- A robot's torso has two thin ABS shells, chest and back. This piece is bonded across the inside of either, near the top, and stands it off the metal frame.
- Datum: centre of the frame plate's outer face at rib height; y points out to the shell.
- Frame: flat plate, M4 fixing points at x = ±62. On the chest, the screws come from behind the plate and need a thread in this piece. On the back, M4 × 20 screws come from outside, through Ø9 holes in the shell, into threads in the plate.
- Shell: its curved inside is about 40 away at x = 0 and 37 at x = ±70, and leans in toward the top. It is the same in both shells there.
- Room: a display ends 15 below the rib's middle, and a neck collar starts 50 above it.
- Load: the shell's weight and people's pushes.
- 20 a year.

One piece can serve both shells if its feet accept either kind of screw. Each foot has a Ø5 hole, 14 mm long, and beyond it a Ø8 shaft that opens toward the shell. For the chest, a threaded insert is melted into the Ø5 hole from the frame's side. For the back, the M4 × 20 screw drops down the shaft, seats on the 14 mm of plastic and reaches 6 mm into the plate.

The face against the shell is curved across and leans as well, so I print the piece in PETG: the curve costs nothing, and twenty a year would not pay for a tool. It lies flat on the bed, which runs the layers along the rib and keeps them from splitting when the shell is pushed.

It is 140 mm long and 14 high, so it clears the display and gives a long glue face. Between the 16 mm wide feet it thins to a strip of about 7 mm along the shell, which widens toward each foot.

The part in build123d (millimetres):

```python
"""Upper rib, drawn where it sits in the chest: the brief's datum is at (0, -68, 1412) here, and the shell lies toward -y."""

from functools import cache
from math import cos, hypot, radians, sin, tan
from build123d import *

DOWN = (Align.CENTER, Align.CENTER, Align.MAX)


def both_sides(spots):
    return [(side * x, y) for x, y in spots for side in (1, -1)]


def mirrored(half):
    """A closed outline from its right half."""
    return [*half, *[(-x, *rest) for x, *rest in reversed(half) if x]]


def facing(origin, normal, x_dir=None):
    """A face of a piece or of the robot; its z points out of the material."""
    return Plane(origin, x_dir=x_dir, z_dir=normal)


def outline_of(plane, corners, radius=0):
    """A sketch of corners (u, v) or (u, v, radius)."""
    with BuildSketch(plane) as sketch:
        area = sum(a[0] * b[1] - a[1] * b[0] for a, b in zip(corners, [*corners[1:], corners[0]]))
        Polygon(*[c[:2] for c in corners][:: 1 if area > 0 else -1], align=None)
        for corner in corners:
            if size := corner[2] if len(corner) > 2 else radius:
                fillet(sketch.vertices().sort_by_distance((*corner[:2], 0))[0], size)
    return sketch.sketch


def drilled(places, diameter, depth, above=0):
    with Locations(*[at * Pos(0, 0, above) for at in places]):
        Cylinder(diameter / 2, depth + above, align=DOWN, mode=Mode.SUBTRACT)


SHELL_WALL, SECTIONS = 3, 18
COLLAR_Z = 1485
TORSO_ROWS = [
    (1030, 99, 85, 86, 98, 101),
    (1050, 105, 83, 89, 100, 104),
    (1113, 128, 72, 104, 103, 111),
    (1186, 160, 56, 124, 105, 117),
    (1263, 187, 49, 148, 104, 120),
    (1340, 201, 48, 165, 101, 120),
    (1410, 199, 46, 160, 92, 112),
    (1460, 192, 36, 146, 72, 92),
    (1500, 186, 24, 134, 48, 66),
]
BACK_FLANKS = [(20, 79), (20, 84), (20, 99), (20, 124), (24, 148), (44, 165), (46, 160), (36, 146), (24, 134)]
BACK_ROWS = [(*row[:2], *flank, *row[4:]) for row, flank in zip(TORSO_ROWS, BACK_FLANKS)]
TORSO_DRAFT, CREASE_R, FLANK_R = 3, 12, 20
SLOPE_AT, SLOPE, SLOPE_DRAFT, SLOPE_R = (199, 1419), 28, 8, 9  # the shoulder line, from its outer corner up to the neck


def row_at(rows, share):
    """The row at that share of the way from the first to the last, on curves that pass through all rows and never overshoot them."""
    steps = [hypot(b[0] - a[0], max(abs(v - u) for u, v in zip(a[1:4], b[1:4]))) for a, b in zip(rows, rows[1:])]
    rates = [[(v - u) / h for u, v in zip(a, b)] for a, b, h in zip(rows, rows[1:], steps)]
    slopes = [rates[0], *([2 * p * q / (p + q) if p * q > 0 else 0 for p, q in zip(a, b)] for a, b in zip(rates, rates[1:])), rates[-1]]
    run, k = share * sum(steps), 0
    while k < len(steps) - 1 and run > steps[k]:
        run, k = run - steps[k], k + 1
    t, h = run / steps[k], steps[k]
    return [(1 + 2 * t) * (1 - t) ** 2 * a + t * (1 - t) ** 2 * h * p + t * t * (3 - 2 * t) * b + t * t * (t - 1) * h * q for a, b, p, q in zip(rows[k], rows[k + 1], slopes[k], slopes[k + 1])]


def inset_corners(rows, share, corners, wall):
    """The corners of a section, each side moved in so far that a wall of that thickness stands square to the skin."""
    below, above = row_at(rows, share - 0.02), row_at(rows, share + 0.02)
    here, low, high = ([Vector(p) for p in corners(row)] for row in (row_at(rows, share), below, above))
    sides = []
    for i in range(len(here) - 1):
        way = (here[i + 1] - here[i]).normalized()
        inward = Vector(-way.Y, way.X)
        lean = (high[i] + high[i + 1] - low[i] - low[i + 1]).dot(inward) / 2 / (above[0] - below[0])
        sides.append((here[i] + inward * wall * hypot(1, lean), way, inward))
    met = [a + u * ((b - a).dot(n) / u.dot(n)) for (a, u, _), (b, _, n) in zip(sides, sides[1:])]
    return [sides[0][0], *met, here[-1] + sides[-1][0] - here[-2]]


def torso_corners(row):
    _, half, flank, crease_x, crease_y, middle = row
    lean = tan(radians(TORSO_DRAFT))
    return [(0, -middle), (crease_x, -crease_y), (half - flank * lean, -flank), (half + 20 * lean, 20)]


@cache
def torso_body(wall=0, back=False):
    """Half of the torso as a solid, or the room inside a wall of that thickness. It runs on past the seam, the waist and the neck."""
    rows, sections = BACK_ROWS if back else TORSO_ROWS, []
    for k in range(SECTIONS + 1):
        row = row_at(rows, k / SECTIONS)
        middle, crease, flank, seam = inset_corners(rows, k / SECTIONS, torso_corners, wall)
        seam += (flank - seam) * ((seam.Y - 20) / (seam.Y - flank.Y))
        left = [(-p.X, p.Y) for p in (seam, flank, crease)]
        with BuildSketch(Plane.XY.offset(row[0])) as section:
            with BuildLine():
                ThreePointArc(left[2], (0, middle.Y), crease)
                Polyline(crease, flank, seam, *left)
            make_face()
            fillet(section.vertices().sort_by(Axis.Y)[:2], CREASE_R - wall)
            fillet(section.vertices().sort_by(Axis.Y)[-4:-2], FLANK_R - wall)
        sections.append(section.sketch)
    with BuildPart() as body:
        loft(sections)
        for side in (1, -1):
            normal = Vector(side * sin(radians(SLOPE)), -tan(radians(SLOPE_DRAFT)), cos(radians(SLOPE))).normalized()
            split(bisect_by=Plane(Vector(side * SLOPE_AT[0], 0, SLOPE_AT[1]) - normal * wall, z_dir=normal), keep=Keep.BOTTOM)
        split(bisect_by=Plane.XY.offset(COLLAR_Z + 12), keep=Keep.BOTTOM)
        slopes = body.faces().filter_by(GeomType.PLANE).filter_by(lambda f: 0.5 < f.normal_at().Z < 0.99)
        fillet([e for f in slopes for e in f.edges() if e.center().Y < 19 and e.center().Z < COLLAR_Z + 11.9], SLOPE_R - wall)
    return body.part


HEAD_TOP = (150, 124)
FRAME_Y, FRAME_THICK = HEAD_TOP[1] / 2, 6
FRAME_FACE = FRAME_Y + FRAME_THICK
RIBS = {"Lower rib": (1224, 88), "Upper rib": (1412, 62)}  # height, and half the distance of its feet
RIB_HIGH = 14


def on_front(spots, y=-FRAME_FACE):
    return [facing((x, y, z), (0, -1, 0), (1, 0, 0)).location for x, z in spots]


def rib(name):
    """Bonded across the inside of a shell; its two feet stand on a frame plate."""
    z, x = RIBS[name]
    side = mirrored([(x + 8, -130), (x + 8, -FRAME_FACE), (x - 8, -FRAME_FACE), (x - 8, -88), (x - 22, -101)])
    extrude(outline_of(Plane.XY.offset(z - RIB_HIGH / 2), side), RIB_HIGH)
    add(torso_body(SHELL_WALL), mode=Mode.INTERSECT)
    seats = on_front(both_sides([(x, z)]), -FRAME_FACE - 14)
    drilled(seats, 5, 14)
    drilled(seats, 8, 0, above=45)


@cache
def make_upper_rib():
    with BuildPart() as part:
        rib("Upper rib")
    return part.part


result = make_upper_rib()
```
